The cylinder of a timber grapple takes its oil through two hose connections on a plain steel tube. This part makes the connection.

- Tube: 95 mm outside, 7.5 mm wall, weldable steel. The part sits square on it.
- Hose bolt: G1/2, reaching 12 mm in.
- Sealing washer: 28.6 mm outside, on a flat face.
- The tube gets a 10 mm oil hole on the part's axis.
- Pressure 20 MPa, with shocks; the hose also tugs sideways.
- The tube's full wall must be kept.
- Wet, muddy work.
- Two per grapple, 800 a year.

The tube's wall can't be thinned for a flat seat, so the boss takes the tube's shape instead. It is turned from S355 bar, which welds to the tube, and its foot is then milled hollow to a 47.6 mm radius.

The outside is 32 mm. That leaves 5.5 mm of wall round the G1/2 thread and a 31 mm flat inside the edge chamfer, enough for the 28.6 mm washer. The top stands 14.5 mm above the tube's crown, so the 12 mm of bolt doesn't reach the tube.

The foot is cut short at its two flanks. There the tube falls away and leaves a gap that widens over the chamfer to 2.8 mm at the rim. It lies open to the torch and gives the weld a root.

The thread runs right through. The tube's oil hole is drilled through the boss after welding, which keeps the two in line.

CAD program (CadQuery, mm):

```python
"""Port boss."""

import cadquery as cq

WELD_GAP = 0.4              # a quarter of it, 0.1, is left between the hollow foot and the tube
BARREL_D = 95
PORT_CRADLE = BARREL_D / 2 + WELD_GAP / 4
PORT_BOSS_D, PORT_BOSS_L, PORT_FOOT = 32, 16, 46
PORT_BOSS_OUTSIDE = [(PORT_BOSS_D - 3, 0), (PORT_BOSS_D, 1.5), (PORT_BOSS_D, PORT_BOSS_L - 0.5), (PORT_BOSS_D - 1, PORT_BOSS_L)]
G12 = 20.955


def half_section(outside, inside):
    """Half the section of a turned piece, between two outlines of (diameter, z)."""
    points = [(d / 2, z) for d, z in outside + inside[::-1]]
    return cq.Workplane("XZ").polyline(points).close()


def broken(d, length, edge):
    """A round face with both edges broken; edge is negative in a bore."""
    return [(d - 2 * edge, 0), (d, abs(edge)), (d, length - abs(edge)), (d - 2 * edge, length)]


def cradle(radius, at):
    """The room of a tube that lies along y at the height at."""
    return cq.Workplane("XZ", origin=(0, 0, at)).circle(radius).extrude(2 * radius, both=True)


boss = (
    half_section(PORT_BOSS_OUTSIDE, broken(G12, PORT_BOSS_L, -0.3))
    .revolve(360, (0, 0, 0), (0, 1, 0))
    .cut(cradle(PORT_CRADLE, -PORT_FOOT).rotate((0, 0, 0), (0, 0, 1), 90))
)

result = boss
```
